We need the seat by which a wheel box is fixed under the end of a bogie's cross beam, so that the box can be taken off and put back in the same place.

Measure from the wheel's middle, x along the beam and y fore and aft. The beam is a steel tube 160 wide, to which your part is joined for good, and it ends at x = 63. The box has a flat top, 126 x 250 and 12 thick, with M12 threads at x ±28, y ±103. Two hardened 8 mm pins stand 12 proud of it at x 0, y ±103. The cap screws go in from above and have 18 mm heads.

The box presses up with 14.8 kN when a pallet is handed over on a straight. The drive pushes it fore or aft with 1.9 kN and twists it about the vertical with 780 N m. Quantity: 400 a year.

The screws have to be reached beside the tube, so the pad must be longer than the tube is wide. A flat plate of 126 x 250 matches the box top and stands out 45 on each side. The heads then clear the tube by 14, which leaves room for the weld.

S235 plate, 12 thick, is cut by laser. The vertical load passes straight through it into the tube. If the pins alone take the twist, each gets 780 / 0.206 = 3.8 kN, which presses on the plate with 3800 / (8 × 12) = 40 MPa.

The four screw holes are plain 13.5 clearance holes. The two pin holes are reamed to 8.02, a slip fit that brings the box back to its place. All six are made after the pad is welded to the beam, because welding would pull them out of position. Pins of 8 m6 have only 0.005 to 0.014 of play in their holes, too little for two plates drilled apart with the pins 206 from each other. So the welded box is screwed to its pad before it has its pins, and the pin holes are drilled through both plates at once. They are then reamed, to 8.02 in the pad and 7.98 in the box top, and pad and box are marked as a pair.

The model, in build123d:

```python
"""Link pad."""

from build123d import *

CLEAR = {5: 5.5, 6: 6.6, 8: 9, 10: 11, 12: 13.5}  # ISO 273 clearance holes
BOX_GAP, CHEEK_T, BOX_L, BOX_T = 96, 15, 250, 12
BOX_W = BOX_GAP + 2 * CHEEK_T
BOX_SCREWS, BOX_DOWELS = [(x, y) for x in (-28, 28) for y in (-103, 103)], [(0, -103), (0, 103)]
DOWEL_SLIP = 8.02
Z = Vector(0, 0, 1)
UP = (Align.CENTER, Align.CENTER, Align.MIN)


def holes(d, depth, way, points):
    """Round holes that enter at the points and run along way."""
    with Locations(*[Plane(tuple(p), z_dir=way).location for p in points]):
        Cylinder(d / 2, depth, align=UP, mode=Mode.SUBTRACT)


def at_height(points, z):
    return [(x, y, z) for x, y in points]


screw_d = CLEAR[12]
dowel_d = DOWEL_SLIP

with BuildPart() as plate:
    Box(BOX_W, BOX_L, BOX_T, align=UP)
    holes(screw_d, BOX_T, Z, at_height(BOX_SCREWS, 0))
    holes(dowel_d, BOX_T, Z, at_height(BOX_DOWELS, 0))

result = plate.part
```
